- One of two folding blades on a drone's rotor that turns anticlockwise seen from above.
- The two blades together lift 63 N at 3,170 rpm and 121 N at 4,400 rpm. The motor suits a pitch of about 280 mm.
- Datum: rotor axis. The blade turns on an 8 mm pin at radius 38, in a bush 10 mm outside and 10 mm long.
- Height free between the washers on that pin: 10 mm.
- Posts on the hub, 22 mm wide, end at radius 23.6. They must stop the blade about 90° either side of straight.
- The next rotor's axis is 814 mm away, so tips must stay inside radius 400.
- Spray, sun and −10 to 45 °C.
- 12,000 a year; the two blades of a rotor must balance.

Twisted blades in this number call for moulding, and PA6-GF30 is stiff and tough enough for the root. The tip lies 343.5 mm from the pin, which gives a 763 mm propeller. Pitch falls from 17° near the root to 7° at the tip.

The root is 28 mm round, so it passes the posts with 0.4 mm to spare; its flanks meet them at 92.5°. Both faces are cored to a 5.4 mm web, because a solid 10 mm root would sink and warp.

At about 82 g, centred 165 mm out, the blade pulls 2.9 kN at full speed. Beside the bush, 163 mm² carries it at 18 MPa. The inner half is about 6 mm thick against flutter; the margin when warm and wet is thin and needs a spin test.

The bore is moulded small and reamed to 10 mm. Blades are weighed and paired within 0.1 g.

CAD program (CadQuery, mm):

```python
"""Propeller blade CCW. The origin is on the pin's axis, 38 mm from the rotor's axis, at mid-height of the root; x runs out to the tip, z up."""

import math
import cadquery as cq

DRAFT = 1
BLADE_L = 343
ROOT_D = 28
ROOT_T = 10
ROOT_L = 14
BUSH_D = 10
TONGUE = (40, 20, 1.6)                     # the root runs out into the aerofoil: end, width and thickness there
ROOT_WEB, ROOT_RIM = (3.5, -1.9), 3.6      # both faces are cored down to a web (top, underside), between a boss round the bush and a rim
BLADE_ROWS = [(11, 25, 0, 5, 0), (34, 36, -2, 5.6, 11), (60, 52, -3, 6, 17), (92, 63, -4, 6, 16), (130, 62, -4, 5.8, 14), (170, 56, -3, 5, 12),
              (214, 48, -2, 4.1, 10), (258, 39, -1, 3.2, 9), (302, 29, 0, 2.4, 8), (345, 18, 0, 1.8, 7)]   # station, chord, offset, thickness, pitch


def tan(a):
    return math.tan(math.radians(a))


def mirrored(half):
    return [*half, *((-a, b) for a, b in reversed(half))]


def blade_section(x, chord, shift, thickness, pitch):
    """An aerofoil across the blade, leading edge towards +y."""
    def point(f, side):
        half = 0.4 * f + thickness * 1.25 * math.sqrt(f) * (1 - f) * (1 + 0.45 * side * min(pitch, 8) / 8)
        y = shift + chord * (0.5 - f)
        return cq.Vector(x, y, y * tan(pitch) + side * half)
    steps = (1, 0.75, 0.5, 0.28, 0.12, 0.03)
    points = [*(point(f, 1) for f in steps), point(0, 1), *(point(f, -1) for f in steps[::-1])]
    skin = cq.Edge.makeSpline(points, parameters=list(range(len(points))))
    return cq.Wire.assembleEdges([skin, cq.Edge.makeLine(points[-1], points[0])])


def root_side(width, thickness):
    """One drafted side of the root, widest at the parting."""
    slope = thickness / 2 * tan(DRAFT)
    return [(width / 2 - slope, -thickness / 2), (width / 2, 0), (width / 2 - slope, thickness / 2)]


def root_section(x, width, thickness, lift=0):
    """Six-sided: widest at the parting."""
    points = [cq.Vector(x, y, z + lift) for y, z in mirrored(root_side(width, thickness))]
    return cq.Wire.makePolygon(points, close=True)


def make_propeller_blade_ccw(reamed=True):
    """Blades are weighed, and fitted in pairs that match within 0.1 g."""
    tip, (end, width, thickness), inside = 10.5, TONGUE, ROOT_D - 2 * ROOT_RIM

    root = (
        cq.Workplane("YZ")
        .polyline([(0, -ROOT_T / 2), *root_side(ROOT_D, ROOT_T), (0, ROOT_T / 2)])
        .close()
        .revolve(180, (0, 0), (0, 1))
    )
    sections = [root_section(0, ROOT_D, ROOT_T), root_section(ROOT_L, ROOT_D, ROOT_T), root_section(end, width, thickness, 2)]
    root = root.union(cq.Workplane(obj=cq.Solid.makeLoft(sections, True)))

    for s, floor in zip((1, -1), ROOT_WEB):
        depth = ROOT_T / 2 - s * floor
        flare = depth * tan(2 * DRAFT)
        mouth = inside + 2 * flare
        boss_r = BUSH_D / 2 + ROOT_RIM
        boss = cq.Solid.makeCone(boss_r, boss_r - flare, depth, cq.Vector(0, 0, floor), cq.Vector(0, 0, s))
        pocket = (
            cq.Workplane("XY", origin=(end / 2, 0, floor))
            .slot2D(end + inside, inside)
            .workplane(offset=s * depth)
            .slot2D(end + mouth, mouth)
            .loft(ruled=True)
            .cut(cq.Workplane(obj=boss))
        )
        root = root.cut(pocket)

    blade = cq.Workplane(obj=cq.Solid.makeLoft([blade_section(*row) for row in BLADE_ROWS]))
    tip_r = tip + 0.5
    tip_cutter = (
        cq.Workplane("XY", origin=(BLADE_L - tip, 0, -10))
        .moveTo(0, tip_r)
        .threePointArc((tip_r, 0), (0, -tip_r))
        .lineTo(0, -20)
        .lineTo(30, -20)
        .lineTo(30, 20)
        .lineTo(0, 20)
        .close()
        .extrude(20)
    )
    bore = (
        cq.Workplane("XY", origin=(0, 0, -ROOT_T))
        .circle((BUSH_D if reamed else BUSH_D - 0.4) / 2)
        .extrude(2 * ROOT_T)
    )
    return blade.cut(tip_cutter).union(root).cut(bore)


result = make_propeller_blade_ccw()
```
